Solder wire, 1.0 mm thick, runs through a holder tube and leaves by a thin needle beside a hot iron. Your piece joins the two on one axis.

Measure from the holder tube's front end, positive forwards. The tube is 4 mm outside with a 2 mm bore, and has an M4 thread on its last 5 mm, of which 4 mm should engage; thread locker holds your piece there. The needle is a stainless tube, 1.6 mm outside, 1.2 mm bore and 36 mm long; its free end must stand at 40 mm. It is bonded in and replaced together with your piece when it clogs.

A fresh wire end is pushed through blind and must find the needle's bore without catching. The wire can push with up to 18 N. Flux vapour is present, and the joint sits about 30 mm from a 400 °C tip. Production is 200 a year.

Everything here lies on one axis, so the piece is drilled, tapped and turned from 303 bar in one go; only a countersink follows, once the needle is in. That steel cuts cleanly and resists flux.

It is 6 mm in diameter and 13 mm long, with the nose tapered over the last millimetre. The M4 thread is 5.5 mm deep, which leaves room beyond the 4 mm engaged. The tapping drill runs on and ends in its own cone. A 1.65 mm hole continues from the cone to the nose.

The needle starts 4 mm ahead of the holder tube's end, where that cone is still 2 mm wide. That cone alone doesn't centre the wire: it can leave the 2 mm bore 0.5 mm off the axis, the 1.2 mm bore takes it only within 0.1 mm, and its end would catch on the needle's flat 0.2 mm rim. So once the needle is bonded, it and the piece are countersunk together from the thread's side, at 60° and 3 mm wide at the mouth, down to the needle's bore. A centre drill with a 1 mm pilot and a 3.15 mm body passes the thread. Whether a wire end can still catch is to be tested.

The countersink leaves 4.1 mm of needle bonded. Its surface there is π x 1.6 x 4.1 = 21 mm², so 18 N loads the adhesive with only 0.9 MPa. The 0.05 mm of play gives the adhesive its gap.

The model, in CadQuery:

```python
"""Needle nut. Its origin is the middle of its rear face, 4 mm behind the holder tube's front end; z points forwards."""

import cadquery as cq

PITCH = 0.7  # ISO metric coarse
POINT = 0.3  # length of a drill's point, in diameters

ROD_D = 4
BARREL_THREAD = 5
FERRULE_D = 6
FERRULE_L = 13
NEEDLE_D = 1.6
SINK_D = 3.1  # 60° countersink, measured where the tapping drill's cone begins; it meets that cone 3 mm wide
FERRULE_PROFILE = [(FERRULE_D / 2 - 0.3, 0), (FERRULE_D / 2, 0.3), (FERRULE_D / 2, FERRULE_L - 1), (FERRULE_D / 2 - 0.7, FERRULE_L)]


def spin(*profile):
    """Revolves a closed (r, z) profile about z."""
    return cq.Workplane("XZ").polyline(profile).close().revolve(360, (0, 0), (0, 1))


# threads are drawn at their major diameter, and blind holes end in the drill's point
depth = BARREL_THREAD + 0.5
core = ROD_D - PITCH
low = depth + 3 * PITCH
barrel = spin(
    (0, 0),
    (ROD_D / 2, 0),
    (ROD_D / 2, depth),
    (core / 2, depth),
    (core / 2, low),
    (0, low + POINT * core),
)
needle = cq.Workplane("XY").circle((NEEDLE_D + 0.05) / 2).extrude(FERRULE_L)
sink = spin((0, low), (SINK_D / 2, low), (0, low + SINK_D * 3 ** 0.5 / 2))

result = (
    spin((0, 0), *FERRULE_PROFILE, (0, FERRULE_L))
    .cut(barrel)
    .cut(needle)
    .cut(sink)  # cut once the needle is bonded in, through both, down to the needle's bore
)
```
